- Job: clamps a flared 1 inch tube end on the nose of a fitting body, in acid lines.
- Datum: the clamping plane, on the back of the flare.
- Tube: 25.4 mm outside; must slide and turn freely.
- Flare: 31 mm outside, corner rounded 1.5 mm; clamp it inside 28 mm diameter.
- Body, ahead of the datum: 1-7/16-12 UN male thread, full from 16 to 30 mm, chamfer ending at 15 mm; hexagon at 33 mm. Ours is class 2B.
- Room: 53 mm across, 10 mm behind the datum.
- Load: 1,200 N along the axis; tightened by gloved hand to 3.4 N m.
- Environment: strong acid and ammonia fumes, clean room, up to 130 °C at low load.
- Maker: a plastics shop; moulded sections over about 5.5 mm show voids, and parts may stretch 5% leaving the tool.
- Quantity: 20,000 a year.

Acids, ammonia and 130 °C together point to unfilled PFA, and turning it from solid bar would waste more resin than the part holds, so it is injection moulded.

The section limit then shapes everything. Twelve ribs 1.2 mm high give grip without a hexagon's thick corners. Left sharp, the long edges at their tips could cut a glove that keeps acid off the hand, so they are rounded to 0.7 mm at the parting line; the draft narrows this to 0.39 mm at the rear, which is still blunt. Behind the thread the bore opens from 34.6 to 36.3 mm, which keeps the wall under a rib to 5.5 mm; the core's head strips out with 4.9% stretch, led by a 30° ramp.

The shoulder is 7.2 mm deep to resist bending under 1,200 N. Twenty-four pockets core out its root, and the gussets between them tie the clamping face to the wall. Inside 30 mm that face is unbroken, with a 0.4 mm radius on the edge that meets the tube.

The clamping plane is 30.3 mm from the mouth, 2.7 mm short of touching the hexagon, with 5.4 turns engaged. The 25.8 mm hole leaves 0.4 mm of play. The outside drafts 0.6° both ways from a parting line 6 mm from the mouth.

CAD program (CadQuery, mm):

```python
"""Nut. Its axis is z, with the mouth at z = 0 and the clamping plane, the brief's datum, at z = 30.3."""

from math import acos, ceil, cos, radians, sin, tan
import cadquery as cq

length = 37.5
rib_d = 47.6
barrel_d = 45.2
face_d = 40  # flat ring at each end
bevel_angle = 30  # to the end faces
bevel_r = 1
parting_z = 6
parting_step = 0.05  # the band at the mouth is this much lower, which leaves a fine seam
draft_angle = 0.6
rib_count = 12
rib_w = 5.9  # at the root
rib_flank = 8  # lean of each side, degrees
rib_tip_r = 0.7  # at the parting line; keeps the long edges from cutting a glove
rib_root_r = 0.2
rib_end_r = 0.6
thread_pitch = 25.4 / 12
thread_angle = 60
pitch_d = 35.24  # middle of class 2B
root_d = 36.7
crest_d = 34.6
thread_end = 20
guide_d = 37  # counterbore that leads the body's thread in
guide_depth = 2.1
flare_room_d = 36.3
ramp_angle = 30  # to the axis: leads the thread's crests over the mould's mandrel, a stretch of 4.9%
shoulder_t = 7.2
shoulder_root_r = 4  # eases the notch where the clamp load bends the wall
clamp_edge_r = 0.4  # keeps the edge from cutting the tube
pocket_count = 2 * rib_count  # one behind each rib and one behind each groove
pocket_w = 1.5
pocket_corner_r = 0.4
pocket_floor_r = 0.3
pocket_inset = 0.05  # from the flare room's wall
collar_d = 30  # the clamping face is unbroken inside this
web_t = 3.7  # behind the pockets
hole_d = 25.8  # a 1-1/64 in cutter; 0.4 of play on the tube
relief = 0.15  # a side: the hole opens toward the clamp edge, which so keeps its moulded skin
relief_depth = 1.2
lead_in_depth = 1
lead_in_angle = 30  # to the axis
slope = tan(radians(draft_angle))
flank = tan(radians(thread_angle / 2))
root_w = thread_pitch / 2 - (root_d - pitch_d) * flank
guide_r = guide_d / 2 - guide_depth * slope  # at the counterbore's floor
crest_start = guide_depth + (guide_r - crest_d / 2) * flank
flare_room_z = thread_end + (flare_room_d - crest_d) / 2 / tan(radians(ramp_angle))
shoulder_z = length - shoulder_t
web_z = length - web_t
flare_room_r = flare_room_d / 2 - (shoulder_z - flare_room_z) * slope  # at the shoulder
pocket_z = shoulder_z - shoulder_root_r
pocket_l = flare_room_r + shoulder_root_r * slope - pocket_inset - collar_d / 2
relief_z = shoulder_z + relief_depth
lead_in_z = length - lead_in_depth
lead_in_r = hole_d / 2 + lead_in_depth * tan(radians(lead_in_angle))


def polar(r, angle, centre=(0, 0)):
    """Point at a radius and an angle in radians from a centre."""
    return centre[0] + r * cos(angle), centre[1] + r * sin(angle)


def grip_section(z, inset, step):
    """Outline of the ribbed barrel at height z, drawn in by inset."""
    root, tip = barrel_d / 2 - step, rib_d / 2 - step
    facing = radians(90 - rib_flank)  # direction a rib's side faces, from the rib's middle
    side = root * cos(facing) + (rib_w / 2 - step) * sin(facing)  # distance of that side from the axis
    root_a = facing - acos((side + rib_root_r) / (root + rib_root_r))
    tip_a = facing - acos((side - rib_tip_r) / (tip - rib_tip_r))

    def rib_side(middle, hand):
        """Points of one side of a rib, from the root outward: root fillet, flank, tip fillet."""
        centre = polar(root + rib_root_r, middle + hand * root_a)
        r = rib_root_r + inset
        tip_centre = polar(tip - rib_tip_r, middle + hand * tip_a)
        tip_r = rib_tip_r - inset
        return [
            polar(-r, middle + hand * root_a, centre),
            polar(-r, middle + hand * (root_a + facing) / 2, centre),
            polar(-r, middle + hand * facing, centre),
            polar(tip_r, middle + hand * facing, tip_centre),
            polar(tip_r, middle + hand * (facing + tip_a) / 2, tip_centre),
            polar(tip_r, middle + hand * tip_a, tip_centre),
        ]

    spacing = radians(360 / rib_count)
    outline = cq.Workplane("XY", origin=(0, 0, z)).moveTo(*rib_side(0, -1)[0])
    for k in range(rib_count):
        middle = k * spacing
        up = rib_side(middle, -1)
        down = rib_side(middle, 1)[::-1]
        outline = (
            outline.threePointArc(up[1], up[2])
            .lineTo(*up[3])
            .threePointArc(up[4], up[5])
            .threePointArc(polar(tip - inset, middle), down[0])
            .threePointArc(down[1], down[2])
            .lineTo(*down[3])
            .threePointArc(down[4], down[5])
            .threePointArc(polar(root - inset, middle + spacing / 2), rib_side(middle + spacing, -1)[0])
        )
    return outline.close().val()


def grip(reach, step=0):
    """Ribbed barrel from the parting line toward one end, narrowing by the draft."""
    inset = abs(reach) * slope
    sections = [grip_section(parting_z, 0, step), grip_section(parting_z + reach, inset, step)]
    return cq.Workplane(obj=cq.Solid.makeLoft(sections, True))


def turned(points, rounds):
    """Profile of (radius, z) points revolved about the axis, with the given corners rounded."""
    profile = cq.Sketch().polygon([*points, points[0]])
    for corner, r in rounds:
        profile = profile.vertices(cq.selectors.NearestToPointSelector((*corner, 0))).fillet(r).reset()
    return cq.Workplane("XZ").placeSketch(profile).revolve(360, (0, 0, 0), (0, 1, 0))


def outside():
    """The nut before it is hollowed: both lengths of ribbed barrel, bevelled and rounded at the ends."""
    rise = tan(radians(bevel_angle))
    crown = rib_d / 2 + parting_step  # the profile passes just over the ribs and trims only their ends
    front_r = crown - parting_step - parting_z * slope
    rear_r = crown - (length - parting_z) * slope
    front = (front_r, (front_r - face_d / 2) * rise)
    rear = (rear_r, length - (rear_r - face_d / 2) * rise)
    ends = turned(
        [(0, 0), (face_d / 2, 0), front, (crown, parting_z), rear, (face_d / 2, length), (0, length)],
        [((face_d / 2, 0), bevel_r), ((face_d / 2, length), bevel_r), (front, rib_end_r), (rear, rib_end_r)],
    )
    return grip(length - parting_z).union(grip(-parting_z, parting_step)).intersect(ends)


def pocket():
    """One pocket in the shoulder's root, narrowing by the draft toward its floor."""
    return (
        cq.Workplane("XY", origin=((collar_d + pocket_l) / 2, 0, pocket_z))
        .placeSketch(cq.Sketch().rect(pocket_l, pocket_w).vertices().fillet(pocket_corner_r))
        .extrude(web_z - pocket_z, taper=draft_angle)
        .faces(">Z")
        .edges()
        .fillet(pocket_floor_r)
    )


def inside():
    """The hollow, from mouth to rear: counterbore, thread crests, flare room, shoulder with its pockets, tube hole."""
    shoulder_root, clamp_edge = (flare_room_r, shoulder_z), (hole_d / 2 + relief, shoulder_z)
    hollow = turned(
        [(0, 0), (guide_d / 2, 0), (guide_r, guide_depth),
         (crest_d / 2, crest_start), (crest_d / 2, thread_end),
         (flare_room_d / 2, flare_room_z), shoulder_root, clamp_edge,
         (hole_d / 2, relief_z), (hole_d / 2, lead_in_z), (lead_in_r, length), (0, length)],
        [(shoulder_root, shoulder_root_r), (clamp_edge, clamp_edge_r)],
    )
    core = pocket().val()
    pockets = cq.Workplane("XY").polarArray(0, 0, 360, pocket_count).eachpoint(lambda loc: core.moved(loc))
    return hollow.union(pockets)


def thread_turn():
    """One turn of the thread's groove, starting at z = 0."""
    open_r = crest_d / 2 - 0.2
    open_w = root_w + 2 * (root_d / 2 - open_r) * flank
    return (
        cq.Workplane("XZ")
        .polyline([(open_r, -open_w / 2), (root_d / 2, -root_w / 2),
                   (root_d / 2, root_w / 2), (open_r, open_w / 2)])
        .close()
        .sweep(cq.Wire.makeHelix(thread_pitch, thread_pitch, open_r), isFrenet=True)
    )


turn = thread_turn()
last_z = thread_end - thread_pitch / 2
# the last turn runs out against the ramp
thread_tail = turn.translate((0, 0, last_z)).cut(
    cq.Workplane("XY", origin=(0, 0, thread_end)).box(rib_d, rib_d, 2 * thread_pitch, centered=(True, True, False))
)
nut = outside().cut(inside())
# Thread, from its end out into the counterbore
nut = nut.cut(thread_tail)
for k in range(1, ceil((last_z - guide_depth) / thread_pitch) + 1):
    nut = nut.cut(turn.translate((0, 0, last_z - k * thread_pitch)))

result = nut
```
